- Job: bridge the opening in a steel band round a canister's rubber mouth, and lock the band at the size where it fits snugly.
- The band is 304 stainless, 25 mm wide and 3 mm thick, with a 53.8 mm outer radius. Angles count from its top, positive to the right.
- Its opening runs from 12 to 18 degrees. The right-hand end may be joined to this part for good, before the band goes on.
- The left-hand end has a tapped M5 hole at 0 degrees, in the middle of the width. A screw with 10 mm washers goes in from above.
- As the band is drawn in, the opening may settle up to 3 mm wider or narrower than nominal.
- Upright plates stand 53.8 mm either side of the axis, up to 28 mm above it.
- The load is the band's hoop tension, from squeezing rubber by 0.2 mm.
- Flooding, −30 to +65 °C. 1,500 a year.

One end can be fixed for good and the other must slide until the band is snug. I use a curved strap, spot welded to the band's right-hand end and screwed to its left.

It is 3 mm 304 sheet, the same metal as the band, so it welds readily and doesn't set up a corrosion pair in water. It is laser cut, then rolled to a 53.8 mm inner radius to lie flat on the band, and is as wide as the band at 25 mm.

The slot is 12 mm long round the band and 5.5 mm wide. An M5 screw can move (12 − 5) / 2 = 3.5 mm either way in it, against the 3 mm asked. The 10 mm washers bridge its width.

The strap runs from −28 to +57 degrees. That laps each end of the band by about 37 mm, room for the spot welds on one side and for slot and washers on the other. The right-hand end stops 29 mm above the axis, so it stays clear of the upright plate.

The part in build123d (millimetres):

```python
"""Lap strap."""

from build123d import *

body_r = 51
squeeze = 0.2
thick = 3
band_width = 25
band_r = body_r - squeeze
strap_start, strap_wrap = 62, 85
strap_slot = 12, 5.5  # the band goes on open, is drawn snug and locked by its screw; under the washers


def arc_section(radius, thickness, start, wrap):
    """The section of a rolled strip; angles run from the left-hand side over the top, which is at 90."""
    with BuildSketch() as sketch:
        with BuildLine():
            inner = CenterArc((0, 0), radius, 180 - start, -wrap)
            outer = CenterArc((0, 0), radius + thickness, 180 - start, -wrap)
            Line(inner @ 0, outer @ 0)
            Line(inner @ 1, outer @ 1)
        make_face()
    return sketch.sketch


radius = band_r + thick
start = strap_start
wrap = strap_wrap
hole = SlotOverall(*strap_slot, rotation=90)

with BuildPart() as strip:
    with BuildSketch(Plane.YZ):
        add(arc_section(radius, thick, start, wrap))
    extrude(amount=band_width)
    with BuildSketch():
        with Locations((band_width / 2, 0)):
            add(hole)
    extrude(amount=radius + 2 * thick, mode=Mode.SUBTRACT)

result = strip.part
```
